- Sets the force of the spring that lets a model buggy's steering give way in a crash. It is turned by hand.
- Datum: the top of the spring, upward.
- It runs on an upright tube with an M10 × 1 thread, from 2 mm below the datum to 4.3 mm above.
- Spring: 18 mm outside, 14 mm inside. It pushes up with 90 N, and with about 155 N when the steering gives way.
- A fixed plate lies 4.5 mm above the datum.
- The same nut also closes the second steering crank, over a spacer 15 mm across.
- Dust and grease. Two per car make 6,000 a year.

Between spring and plate there are 4.5 mm, so the nut is 4 mm high. That gives four turns of thread, ample for 155 N. The 0.5 mm left lets the crank turn freely under the plate, and the plate keeps the nut from working off.

It is 18 mm across, as wide as the spring, so the whole wire bears on it. A hexagon would give a spanner a hold but would need more width or lose the spring's edge. A knurled round rim is enough for fingers.

I turn it from 6061 bar, knurl and tap it in the same chucking, and anodise it. It is a plain ring with no top or bottom, so it can't go on the wrong way round.

The part in OpenSCAD (millimetres):

```openscad
// Saver nut.

$fn = 96;

eps = 0.01;

saver_nut = [18, 10, 0, 4];  // d, hole, z0, z1

module ring(d, hole, z0, z1) {
    translate([0, 0, z0])
        difference() {
            cylinder(d = d, h = z1 - z0);
            translate([0, 0, -eps])
                cylinder(d = hole, h = z1 - z0 + 2 * eps);
        }
}

ring(saver_nut[0], saver_nut[1], saver_nut[2], saver_nut[3]);
```
